This is the face to which a robot's tools bolt, and the lid over a circuit board. Depths run from the tool face.

- Tools: ISO 9409-1-50-4-M6, threads at 45°, pin at 90°, recess 31.5 H7 by 6.2 deep, pin and recess true within 0.02 mm. Two more M6 on 63 mm at 0° and 180°.
- Drive: a 63.94 mm disc at depth 28, with M3 threads on a 58 mm circle from 22.5° in 90° steps, and a 2.5 mm dowel at 67.5° standing 3 mm out.
- Fixed sleeve: 70.1 mm bore, 75 outside, ending at depth 27.4.
- Board: 50 mm across; its tallest plug, with the tie on its wires, reaches depth 10.7, within 20.5 mm of the axis.
- Side socket at -90°, depth 14.5: 22 mm square, M2 on a 17 mm square, 9.8 mm body.

It carries 5 kg and up to 39 N m of twist; each M3 clamps with 3.3 kN. A zero mark goes at 157.5°. 1,000 a year.

The standard fixes the outer face, so the work is in the hollow behind it. The M6 threads are 7.5 mm deep and their drill runs to 10.5. It must have a flat end: a common drill's 118° point would go 1.5 mm further and break through to the board. Over the threads the ceiling is at depth 12. The tall plug needs more, so the middle, 43 mm across, goes up to depth 9 and still leaves 2.8 mm under the recess. The rest of the room is 52 mm wide for the board.

Four M3 from the tool face hold 4 × 3.3 × 0.11 × 29 = 42 N m by friction, just above 39. Their heads are sunk 3.5 mm so that a tool sits flat. A thin skirt centres the flange on the drive's disc. It is 69.4 mm outside and turns inside the fixed sleeve with 0.35 mm to spare.

The body is 75 mm, flush with the sleeve. A flat 35.5 mm from the axis gives the socket a 24 mm wide seat. The piece is turned from 6061-T6 bar, milled and anodised.

CAD program (CadQuery, mm):

```python
"""Tool flange. z runs along its axis toward the tool; the tool face is at z = 57.5, so a depth in the brief is 57.5 - z."""

import math
import cadquery as cq

PITCH = {2: 0.4, 2.5: 0.45, 3: 0.5, 4: 0.7, 5: 0.8, 6: 1}  # ISO 261 coarse
CLEAR = {2: 2.4, 2.5: 2.9, 3: 3.4, 4: 4.5, 5: 5.5, 6: 6.6}  # ISO 273 medium
EDGE = 0.4  # lead-in chamfer
MARK_D, MARK_DEPTH, MARK_RISE = 1.5, 1.5, 1.8  # a joint's zero mark, and its height over the edge
DOWEL_D = 2.5

# the small joint
SKIN = 75  # diameter of the arm at this joint
REDUCER = 70
BOLTS = 8
WEB_TOP = 23.5 + 6
FACE = WEB_TOP + 1  # where the next link begins

TOOL_LENGTH = 27
INLET_SCREWS = 17
TOOL_FACE = FACE + TOOL_LENGTH
ISO_CIRCLE, ISO_WIDE_CIRCLE, ISO_RECESS, ISO_DEPTH, ISO_PIN = 50, 63, 31.5, 6.2, 6  # ISO 9409-1-50-4-M6, and two threads of the 63 pattern
TOOL_SCREW_CIRCLE, TOOL_SCREW_SINK = 58, 3.5
TOOL_PILOT = 64
TOOL_ROOM, TOOL_LEDGE, TOOL_VAULT, TOOL_CEILING = 52, TOOL_FACE - 12, 43, TOOL_FACE - 9
TOOL_LEAD_HOLE = 10
TOOL_FLAT, TOOL_SOCKET_Z = 35.5, TOOL_FACE - 14.5
TOOL_SKIRT = WEB_TOP - 4


def polar(radius, angle):
    return radius * math.cos(math.radians(angle)), radius * math.sin(math.radians(angle))


pilot, rim, skin, recess = TOOL_PILOT / 2, (REDUCER - 0.6) / 2, SKIN / 2, ISO_RECESS / 2
TOOL_FLANGE_PROFILE = [
    (pilot, TOOL_SKIRT + EDGE), (pilot + EDGE, TOOL_SKIRT),
    (rim - EDGE, TOOL_SKIRT), (rim, TOOL_SKIRT + EDGE), (rim, FACE),
    (skin - 0.5, FACE), (skin, FACE + 0.5), (skin, TOOL_FACE - 0.5), (skin - 0.5, TOOL_FACE),
    (recess + 0.5, TOOL_FACE), (recess, TOOL_FACE - 0.5), (recess, TOOL_FACE - ISO_DEPTH),
    (0, TOOL_FACE - ISO_DEPTH), (0, TOOL_CEILING), (TOOL_VAULT / 2, TOOL_CEILING),
    (TOOL_VAULT / 2, TOOL_LEDGE), (TOOL_ROOM / 2, TOOL_LEDGE), (TOOL_ROOM / 2, WEB_TOP), (pilot, WEB_TOP),
]
TOOL_SIDE = cq.Workplane("XY", origin=(0, 0, TOOL_FACE))
TOOL_SOCKET = cq.Workplane("XZ", origin=(0, -TOOL_FLAT, TOOL_SOCKET_Z))

flange = (
    cq.Workplane("XZ")
    .polyline(TOOL_FLANGE_PROFILE)
    .close()
    .revolve(360, (0, 0, 0), (0, 1, 0))
    .cut(TOOL_SOCKET.rect(2 * SKIN, 2 * SKIN).extrude(10))
)

# flange screws and their heads
flange = (
    flange.copyWorkplane(TOOL_SIDE)
    .polarArray(TOOL_SCREW_CIRCLE / 2, 22.5, 360, 4)
    .cboreHole(CLEAR[3], 6, TOOL_SCREW_SINK, TOOL_FACE - WEB_TOP)
)

# tool screws
tool_screws = [polar(ISO_CIRCLE / 2, angle) for angle in (45, 135, 225, 315)]
tool_screws += [(ISO_WIDE_CIRCLE / 2, 0), (-ISO_WIDE_CIRCLE / 2, 0)]
flange = (
    flange.copyWorkplane(TOOL_SIDE)
    .pushPoints(tool_screws)
    .cboreHole(6 - PITCH[6], 6, 7.5, 7.5 + 3 * PITCH[6])
)

# tool pin
flange = flange.copyWorkplane(TOOL_SIDE).pushPoints([(0, ISO_CIRCLE / 2)]).hole(ISO_PIN, 6)  # H7

# dowel
dowel = (
    cq.Workplane("XY", origin=(0, 0, WEB_TOP - 0.5))
    .pushPoints([polar(TOOL_SCREW_CIRCLE / 2, 67.5)])
    .circle((DOWEL_D + 0.1) / 2)
    .extrude(4.5)
)
flange = flange.cut(dowel)

# socket and its screws
flange = flange.copyWorkplane(TOOL_SOCKET).pushPoints([(0, 0)]).hole(TOOL_LEAD_HOLE, 15)
flange = (
    flange.copyWorkplane(TOOL_SOCKET)
    .rarray(INLET_SCREWS, INLET_SCREWS, 2, 2)
    .cboreHole(2 - PITCH[2], 2, 4.2, 4.2 + 3 * PITCH[2])
)

# With the joint at zero, its mark stands in line with the grease port.
zero_mark = (
    cq.Workplane("YZ", origin=(SKIN / 2 - MARK_DEPTH, 0, FACE + MARK_RISE))
    .circle(MARK_D / 2)
    .extrude(MARK_DEPTH + 0.5)
    .rotate((0, 0, 0), (0, 0, 1), 180 - 180 / BOLTS)
)
flange = flange.cut(zero_mark)

result = flange
```
